The cylinder block is the middle body of a car air-conditioning compressor, 500,000 a year, and guides seven 31.94 mm pistons on a 41 mm radius at up to 25 bar. From its rear deck (y up, x right seen from behind, z rearward), the front housing joins at z −48, the rear head lies on the valve stack at z 3.8, and seven M6 bolts pass at 54 mm radius, the first at 70° and each midway between bores; 4 mm dowels sit at (0, −67.5) on both ends, (25.5, 61) behind and (66, 0) in front, and 1.5 mm O-rings seal both ends. It also takes a 3.8 mm valve stack (radius 59.8, with a 12 mm lobe about (10, 51.3)) whose suction tongues bend into the bores with tips at radius 57.8, a 22 × 12 needle bearing in front, a 24 mm thrust bearing at z −24.2, 7 mm discharge at (11, 57), control gas at radius 23, 276°, its 1.6 mm bleed to suction at radius 55, 181°, and the manifold, a muffler's upper half, at y 66.5, with M6 screws at (x, z) (−39.5, −10.2), (−39.5, −40.2) and (33, −40.2).

Seven bores, a bearing seat and a gas room in one body suit die-cast A380, with 0.5 mm of stock on the machined faces. The 32 mm bores leave 3.6 mm between neighbours. Their front edges have lead-ins, because all seven pistons enter together.

The valve stack lies in a recess 3.7 mm deep, so it stands 0.1 mm proud and takes the bolts' clamp. A wider groove at the rim holds the O-ring, with the stack's own edge as its inner wall. Each bore has a notch 16 mm across and 1.2 mm deep: it stops the suction tongue's tip and leaves it free at the sides.

Cored pockets inside the bolt circle save metal, and one of them takes the control gas on to the crank chamber. Outer pockets let the bolts through, and the one at 173° also leads gas from the crank chamber to the bleed. The box on top is cored from above as the lower half of a muffler, with a well that meets the discharge passage. Its remaining pockets stay dry.

The part in CadQuery (millimetres):

```python
"""Cylinder block."""

from math import acos, atan2, cos, degrees, radians, sin, tan
import cadquery as cq


def polar(r, angle):
    return r * cos(radians(angle)), r * sin(radians(angle))


CYLINDERS, BORE, PITCH_R = 7, 32, 41
STEP = 360 / CYLINDERS
GAP_ANGLE = 70  # the gap between two bores that carries the discharge passage beside its bolt
BORE_ANGLES = [GAP_ANGLE + (k + 0.5) * STEP for k in range(CYLINDERS)]
PASSAGE, PASSAGE_D, PASSAGE_DEPTH = (11, 57), 7, 24
SUPPLY_ANGLE = GAP_ANGLE + 4 * STEP
SUPPLY_R, SUPPLY_D, SUPPLY_DEPTH = 23, 4, 10
SUPPLY = polar(SUPPLY_R, SUPPLY_ANGLE)  # control gas to the crank chamber
DOWEL_TIGHT = 3.98
DOWEL_DEPTH = 6
EAR_R = 6
FOOT_EAR, TOP_DOWEL = (0, -67.5), (25.5, 61)
REAR_DOWELS, FRONT_DOWELS = [FOOT_EAR, TOP_DOWEL], [FOOT_EAR, (66, 0)]
STOCK = 0.5
DRAFT = 2
LEAD_IN = 0.5
PITCH = {4: 0.7, 6: 1, 8: 1.25}
BODY_R = 63
TOP_EAR = [(-8, 45, 6), (33, 42, 6), (31, 67, 7), (8, 66.8, 12), (-8, 61.5, 6)]
GASKET_T = 0.3
REED_T = 0.4
PLATE_T = 2.8
STACK_R, STACK_PLAY, LOBE, LOBE_R, LOBE_BLEND = 59.8, 0.1, (10, 51.3), 12, 20  # the lobe takes in the passage and keys the sheets
NOTCH_R = 50.4
NOTCH_D = 16
NOTCH_DEPTH = 1.2
BLOCK_L, BLOCK_R, BOX_TOP, BOX_BACK, FOOT_END = 48, 63.8, 66.5, 1, 14
RIM_GAP, GLAND_W = 0.1, 1.9  # the rim stops short of the head, so that the bolts clamp the stack
RING_GROOVE = (59.8, 2, 1.15)
SPRING_BORE, SPRING_BORE_L, NEEDLE_DEPTH, COVER_THREAD = 24.2, 27, 15, 13
COVER_BOLTS = [(-39.5, 14), (-39.5, 44), (33, 44)]
WINDOW = [(-42, 22, 3), (17, 22, 5), (26, 35, 5), (26, 47, 3), (-33, 47, 3), (-33, 37, 3.5), (-42, 37, 3)]
DRY_POCKET = [(21, 10.5, 2), (37, 10.5, 3), (37, 35, 2), (32.5, 35, 2), (21, 18, 3)]
NEEDLE = (16, 22, 12)
NEEDLE_SEAT = NEEDLE[1] - 0.03
PLATE_Z = -GASKET_T - PLATE_T
DECK_Z = PLATE_Z - REED_T - GASKET_T
RIM_H, GLAND_Z = -DECK_Z - RIM_GAP, -DECK_Z - RING_GROOVE[2]  # over the deck


def outline(*points):
    """A flat outline through (x, y) or (x, y, corner radius)."""
    sketch = cq.Sketch().polygon([p[:2] for p in (*points, points[0])])
    for x, y, radius in (p for p in points if len(p) > 2 and p[2]):
        sketch = sketch.vertices(cq.NearestToPointSelector((x, y, 0))).fillet(radius).reset()
    return sketch


def oblong(x0, x1, y0, y1, radius=0):
    return outline((x0, y0, radius), (x1, y0, radius), (x1, y1, radius), (x0, y1, radius))


def turned(*points):
    """A solid of revolution about z through (r, z) or (r, z, corner radius)."""
    return cq.Workplane("XZ").placeSketch(outline(*points)).revolve(360, (0, 0, 0), (0, 1, 0))


def ring(r0, r1, z0, z1):
    return turned((r0, z0), (r1, z0), (r1, z1), (r0, z1))


def boss(r, z0, z1, angle=DRAFT, edge=0):
    """A round boss that narrows from z0 to z1."""
    return turned((0, z0), (r, z0), (r - abs(z1 - z0) * tan(radians(angle)), z1, edge), (0, z1))


def drafted(sketch, z0, z1, angle=DRAFT, edge=0):
    """A pad that narrows from its outline at z0 to z1."""
    pad = cq.Workplane("XY", origin=(0, 0, z0)).placeSketch(sketch).extrude(z1 - z0, taper=angle)
    if edge:
        pad = pad.faces(">Z" if z1 > z0 else "<Z").edges().fillet(edge)
    return pad


def drilled(d, depth):
    """The room of a drilled hole, from z = 0 down, with its 140 degree point."""
    return turned((0, 0), (d / 2, 0), (d / 2, -depth), (0, -depth - d / 2 * tan(radians(20))))


def tapped(d, depth):
    return ring(0, d / 2, -depth, 0).union(drilled(round(d - PITCH[d], 1), depth + 3 * PITCH[d]))


def reamed(d, depth):
    return ring(0, d / 2, -depth - 0.5, 0).union(drilled(round(d - 0.2, 1), depth + 1.5))


def bored(d, z0, z1, angle=30):
    """A bore from z0 up to z1, with a lead-in for an O-ring or a piston."""
    return turned((0, z0), (d / 2 + LEAD_IN, z0), (d / 2, z0 + LEAD_IN / tan(radians(angle))), (d / 2, z1), (0, z1))


def placed(solid, *places):
    """Copies of a solid, one at each place."""
    return cq.Workplane("XY").newObject([solid.val().moved(place) for place in places])


def beyond(z, way=1):
    """All that a facing cut at z takes off."""
    return ring(0, 120, z, z + 10 * way)


def around(radius):
    """A place on the centre line of each bore."""
    return [cq.Location((*polar(radius, a), 0)) for a in BORE_ANGLES]


def barrel(grow=0):
    return turned((0, -BLOCK_L - STOCK), (BLOCK_R + grow, -BLOCK_L - STOCK), (BODY_R + grow, RIM_H + STOCK), (0, RIM_H + STOCK))


def joint_room(grow, z):
    """Room from z to the rim, in the outline of the sheets between block and head: a circle with a blended lobe."""
    lobe, far, near = cq.Vector(*LOBE), STACK_R + LOBE_BLEND, LOBE_R + LOBE_BLEND
    half = degrees(acos((far**2 + lobe.Length**2 - near**2) / (2 * far * lobe.Length)))
    middle = degrees(atan2(LOBE[1], LOBE[0]))
    blends = [cq.Vector(*polar(far, middle + side * half)) for side in (-1, 1)]
    rim = [at * ((STACK_R + grow) / far) for at in blends]
    tip = [lobe + (at - lobe) * ((LOBE_R + grow) / near) for at in blends]
    return (
        cq.Workplane("XY", origin=(0, 0, z))
        .moveTo(rim[1].x, rim[1].y)
        .threePointArc((0, -STACK_R - grow), (rim[0].x, rim[0].y))
        .radiusArc((tip[0].x, tip[0].y), LOBE_BLEND - grow)
        .radiusArc((tip[1].x, tip[1].y), -LOBE_R - grow)
        .radiusArc((rim[1].x, rim[1].y), LOBE_BLEND - grow)
        .close()
        .extrude(RIM_H - z)
    )


# the manifold's joint face, with the manifold's axes
PAD = cq.Location(cq.Plane(origin=(0, BOX_TOP, -DECK_Z), xDir=(1, 0, 0), normal=(0, 1, 0)))


def pad_cores():
    """The muffler's lower half with a well at the discharge passage, dry pockets, and the manifold's bolt holes."""
    half = PASSAGE_D / 2 + 0.2
    pockets = drafted(outline(*WINDOW), 2, -25)
    for pocket in (outline(*DRY_POCKET), oblong(-32, 3.5, 12, 17.5, 2), oblong(18, 26, 9.5, 17.5, 2), oblong(32.5, 37.5, 25, 37, 2.4)):
        pockets = pockets.union(drafted(pocket, 2, -25))
    cores = placed(pockets, PAD).cut(barrel(-2.3))
    well = drafted(oblong(PASSAGE[0] - half, PASSAGE[0] + half, 23.5, 44, 3.41), 2, PASSAGE[1] - BOX_TOP - 3, edge=3)
    cores = cores.union(placed(well, PAD))
    for x, y in COVER_BOLTS:
        cores = cores.union(placed(boss(2.4, 2, -21 if x < 0 else -16, 1.5, 1), PAD * cq.Location((x, y, 0))))
    return cores


def block_cores():
    """Bearing seat, and between the bores pockets inside and bolt ways outside."""
    front, back = -BLOCK_L - STOCK, STOCK
    pocket = outline((14.3, -6.5, 3), (21, -6, 4), (29, 0, 2.5), (21, 6, 4), (14.3, 6.5, 3))
    bolt_way = outline((43.5, 0, 3), (50.3, -5.8, 12), (56, -14, 1.6), (58.4, 0, 20), (56, 14, 1.6), (50.3, 5.8, 12))
    beside_passage = outline((43.5, 0, 3), (50.3, -5.8, 12), (55.8, -13.2, 1.7), (58.3, -2, 12), (58, 4, 3.8), (48, 4, 4))
    gaps = [cq.Location((0, 0, 0), (0, 0, 1), GAP_ANGLE + k * STEP) for k in range(CYLINDERS)]
    return (
        boss(NEEDLE[1] / 2 - 0.3, front, 1 - SPRING_BORE_L, 1.5)
        .union(placed(drafted(pocket, front, -4, 1, 1), *gaps))
        .union(placed(drafted(beside_passage, front, back, 0.8), gaps[0]))
        .union(placed(drafted(bolt_way, front, back, 0.8), *gaps[1:]))
    )


def block_casting():
    """A rough body for the cuts below, not the die's shape: bores and stack recess are solid, and the box has 3.5 mm over its top, where the real casting has 0.5."""
    front, back = -BLOCK_L - STOCK, RIM_H + STOCK
    # window under the manifold, and the pocket in the foot below it
    window = (
        drafted(oblong(-43, -22, 52, 59.5, 2), -BOX_BACK, -BOX_BACK - 3, 5)
        .union(drafted(oblong(-34, -22.3, 50, 59.2, 2), -BOX_BACK - 2, -BOX_BACK - 6, 3))
        .union(drafted(outline((-52.3, 36.7, 1.1), (-42.2, 47.5, 1.1), (-47.2, 47.5, 2), (-52.3, 42.1, 2)), -BOX_BACK, -BOX_BACK - 8, 2))
        .cut(barrel(0.1))
    )
    return (
        barrel()
        .union(drafted(outline((-47.4, 38), (42, 38), (42, 70), (-47, 70)), front, -BOX_BACK, 0.6))
        .union(drafted(outline((-54.2, 28), (-44, 40), (-44, 53.5), (-54.2, 42.8, 3)), -FOOT_END, -BOX_BACK, 1))
        .union(drafted(outline(*TOP_EAR), -BOX_BACK - 1, back, 1))
        # ears for the dowels
        .union(drafted(oblong(-4.4, 4.4, -EAR_R, 15, 4.3), front, back, 0.6).translate((*FOOT_EAR, 0)))
        .union(drafted(oblong(-8, 4.5, -3.7, 3.7, 3.6), front, front + 9.5, edge=2).translate((*FRONT_DOWELS[1], 0)))
        .cut(window)
        .cut(pad_cores())
        .cut(block_cores())
    )


radius, width, depth = RING_GROOVE

block = (
    block_casting()
    .cut(beyond(RIM_H))
    .cut(joint_room(STACK_PLAY, 0))
    .cut(joint_room(GLAND_W, GLAND_Z))  # the stack's edge is the inner wall of this groove
    .cut(beyond(-BLOCK_L, -1))
    .cut(placed(beyond(0), PAD))
    .cut(placed(bored(BORE, -BLOCK_L, 0), *around(PITCH_R)))
    .cut(placed(ring(0, NOTCH_D / 2, -NOTCH_DEPTH, 0), *around(NOTCH_R)))
    .cut(ring(0, NEEDLE_SEAT / 2, -BLOCK_L, NEEDLE_DEPTH - BLOCK_L))
    .cut(ring(0, SPRING_BORE / 2, -SPRING_BORE_L, 0))
    .cut(drilled(SUPPLY_D, SUPPLY_DEPTH).translate((*SUPPLY, 0)))
    .cut(drilled(PASSAGE_D, PASSAGE_DEPTH).translate((*PASSAGE, 0)))
    .cut(placed(tapped(6, COVER_THREAD), *[PAD * cq.Location((*at, 0)) for at in COVER_BOLTS]))
    .cut(placed(reamed(DOWEL_TIGHT, DOWEL_DEPTH), *[cq.Location((*at, RIM_H)) for at in REAR_DOWELS]))
    .cut(placed(reamed(DOWEL_TIGHT, DOWEL_DEPTH), *[cq.Location((*at, -BLOCK_L), (1, 0, 0), 180) for at in FRONT_DOWELS]))
    .cut(ring(radius - width / 2, radius + width / 2, -BLOCK_L, depth - BLOCK_L))
)

result = block
```
